Please close the top of a robot's telescopic column. Heights count from the column's pivot axis; x goes back, y sideways.

The moving cover below ends at z 474 in an open section: front at x 50, back at x 200, sides at y ±119, the back crowned to 270 mm radius, corners 22 mm in front and 20 mm behind, wall 3 mm. With the lift down, a belt hood stands inside up to z 526, from x 76 to 181, and a pulley hub, 20 mm across, up to z 529 at x 152. The column parks under benches, so nothing may stand above z 650. The cap rides with the cover and is never taken off alone. Dust settles on it, and people rest a hand there. Yearly need: 20.

Since the cap never comes off alone, it needs no screws: it is printed in PA12, painted, and bonded to the cover's edge. Printing it apart keeps the tall cover a plain open tube.

The walls carry on the cover's section, 3 mm thick, so the joint is flush. The top is part of a sphere of 225 mm radius with its crown at z 540, 110 mm below the limit. The dome sheds dust better than a flat lid and is stiffer under a hand. Inside, it clears the pulley hub by more than 4 mm and the far end of the belt hood by more than 3 mm. A flatter dome at the same height would gain room at the edges but lose stiffness. A 17 mm radius leads from the dome into the walls, and the inside follows it with 14 mm, so the wall stays even.

CAD program (build123d, mm):

```python
"""Head cap."""

from functools import cache
from build123d import *

WALL = 3  # printed covers
UPPER = (50, 200, 119)
CROWN_R, FRONT_R, BACK_R = 270, 22, 20
UPPER_TOP = 474
ARCH_X, ARCH_Z, ARCH_R, ARCH_BLEND = 124, 540, 225, 17
CUT = Mode.SUBTRACT


def column_section(front, back, half, inset=0.0):
    """A flat front, flat sides and a crowned back."""
    with BuildSketch() as section:
        with Locations((back - CROWN_R, 0)):
            Circle(CROWN_R - inset)
        with Locations((front + inset, 0)):
            Rectangle(back, 2 * (half - inset), align=(Align.MIN, Align.CENTER), mode=Mode.INTERSECT)
        edges = [v for v in section.vertices() if abs(v.Y) > 1]
        fillet([v for v in edges if v.X > front + FRONT_R], BACK_R - inset)
        fillet(section.vertices().group_by(Axis.X)[0], FRONT_R - inset)
    return section.sketch


@cache
def head_cap_body(inset=0.0):
    """The arched top of the upper cover."""
    with BuildPart() as body:
        extrude(Plane.XY.offset(UPPER_TOP - inset) * column_section(*UPPER, inset), ARCH_Z - UPPER_TOP + 10)
        with Locations((ARCH_X, 0, ARCH_Z - ARCH_R)):
            Sphere(ARCH_R - inset, rotation=(0, -90, 0), mode=Mode.INTERSECT)
        arch = max(body.faces(), key=lambda f: f.center().Z)
        fillet(arch.edges(), ARCH_BLEND - inset)
    return body.part


# printed apart from the upper cover and bonded to it
with BuildPart() as cap:
    add(head_cap_body())
    add(head_cap_body(WALL), mode=CUT)

result = cap.part
```
